This gear spins a mopping pad and, turned backward, raises it. Datum: its upright axis, with the outside of the gear case's floor at z = 0.

- Driven by a 12-tooth steel pinion 18 mm away: module 0.6, 20°, shift +0.35, teeth from z = 8.8 to 13.2; reduction 4:1.
- A 4.96 mm spindle passes through it, with a cross pin 2 x 14 mm. A friction ring holds the spindle back.
- Pin axis at z = 15.8 with the pad down, 26.8 with it up.
- Wiping is clockwise seen from above and must keep the pad down; the reverse must raise it in less than half a turn.
- Case shoulder at z = 9.05. Cover underside at 13.6, with a bore of 16.5 narrowing to 16.2 at z = 29.3, where a sprung cap rests on the gear.
- 0.22 N m running, 0.7 jammed.
- 60,000 a year.

Two helical ramps do the lifting, one under each end of the pin, so the spindle isn't tilted. Each must fit in half a turn. A lead of 27.5 mm gives the 11 mm stroke in 144°. The pin's own width adds 21°, which leaves a 15° pillar between the ramps as end stop. The ramps rise clockwise, so wiping runs the pin to the low end, where the solid flank of the other ramp backs the pillar.

The ramps stand on a crown of 11 to 16 mm diameter, open upward. The mould therefore draws straight, and the cap closes them.

A jam puts 0.7 / 0.0144 = 49 N on the teeth. I choose glass-filled nylon, moulded in one piece with the crown. The 48 teeth are 4.1 mm wide and shifted -0.35 to suit the pinion. A ring-shaped dish thins the disc to 2.5 mm, nearer the crown's wall, and the gate sits in a shallow well under the running face.

CAD program (CadQuery, mm):

```python
"""Right pad gear."""

import math
import cadquery as cq


def polar(radius, angle, about=(0, 0)):
    return (about[0] + radius * math.cos(math.radians(angle)), about[1] + radius * math.sin(math.radians(angle)))


DRAFT = 5
TALL_DRAFT = 0.55
GATE_WELL = (2.2, 0.6)  # across and deep: a pin gate's vestige stays under the face
MODULE, PRESSURE_ANGLE, SHIFT, BACKLASH = 0.6, 20, 0.35, 0.1
WHEEL_TEETH = 48
CASE_H = 13.6
GEAR_Z = (2.2, 5.8, 9.2)
PAD_LIFT = 11
PAD_LEAD = 27.5
RAMP_Z = 14.5
CROWN_R = (5.5, 8)
LIFT_TURN = 360 * PAD_LIFT / PAD_LEAD
CROWN_TOP = RAMP_Z + PAD_LIFT + 3.8


def ring(outer, inner, start, end, draft):
    """A ring about the z axis, widest at start."""
    slope = abs(end - start) * math.tan(math.radians(draft))
    return (
        cq.Workplane("XZ")
        .polyline([(inner / 2, start), (outer / 2, start), (outer / 2 - slope, end), (inner / 2 + slope, end)])
        .close()
        .revolve(360, (0, 0, 0), (0, 1, 0))
    )


def teeth(plane, count, shift=0, phase=0):
    """The outline of an involute spur gear with a tooth at the angle phase."""
    pitch, angle = MODULE * count / 2, math.radians(PRESSURE_ANGLE)
    base, tip, root = pitch * math.cos(angle), pitch + MODULE * (1 + shift), pitch - MODULE * (1.25 - shift)
    involute = lambda a: math.tan(a) - a
    half = lambda r: math.degrees((math.pi / 2 + 2 * shift * math.tan(angle)) / count - BACKLASH / (4 * pitch) + involute(angle) - involute(math.acos(base / max(r, base))))
    middle_r, step = 0.55 * base + 0.45 * tip, 360 / count
    outline = plane.moveTo(*polar(root, phase - half(base)))
    for k in range(count):
        middle = phase + k * step
        if k:
            outline = outline.lineTo(*polar(root, middle - half(base)))
        outline = (
            outline.lineTo(*polar(base, middle - half(base)))
            .threePointArc(polar(middle_r, middle - half(middle_r)), polar(tip, middle - half(tip)))
            .lineTo(*polar(tip, middle + half(tip)))
            .threePointArc(polar(middle_r, middle + half(middle_r)), polar(base, middle + half(base)))
            .lineTo(*polar(root, middle + half(base)))
        )
    return outline.close()


HALF_PITCH = 180 / WHEEL_TEETH
PAD_GEAR_GATE = (6.8, 0)


def over_ramps(hand, rise, beyond):
    """The room over both ramps, from that height above them, and so many degrees beyond the cross pin's two ends."""
    inner, outer = CROWN_R[0] - 1, CROWN_R[1] + 1
    top = CROWN_TOP + 1
    cuts = []
    for k in range(13):
        a = -LIFT_TURN - beyond + (LIFT_TURN + 2 * beyond) * k / 12
        low = RAMP_Z + PAD_LIFT + rise + a * PAD_LEAD / 360
        corners = [(inner, low), (outer, low), (outer, top), (inner, top)]
        cuts.append(cq.Wire.makePolygon([cq.Vector(*polar(r, hand * a), z) for r, z in corners], close=True))
    room = cq.Workplane(obj=cq.Solid.makeLoft(cuts))
    return room, room.rotate((0, 0, 0), (0, 0, 1), 180)


hand = -1

face = CASE_H - 0.3
gear = teeth(cq.Workplane("XY", origin=(0, 0, GEAR_Z[2])), WHEEL_TEETH, -SHIFT, HALF_PITCH).extrude(face - GEAR_Z[2])
gear = gear.cut(ring(24.5, 18, face, face - 1.6, DRAFT))
gear = gear.union(ring(2 * CROWN_R[1], 2 * CROWN_R[0], face, CROWN_TOP, TALL_DRAFT))
for room in over_ramps(hand, 0, 10.6):
    gear = gear.cut(room)

bore = cq.Workplane("XY", origin=(0, 0, face)).circle(5.27 / 2).extrude(GEAR_Z[2] - face, taper=TALL_DRAFT)
gate_well = (
    cq.Workplane("XY", origin=(*PAD_GEAR_GATE, GEAR_Z[2]))
    .circle(GATE_WELL[0] / 2)
    .extrude(GATE_WELL[1], taper=20)
)

result = gear.cut(bore).cut(gate_well)
```
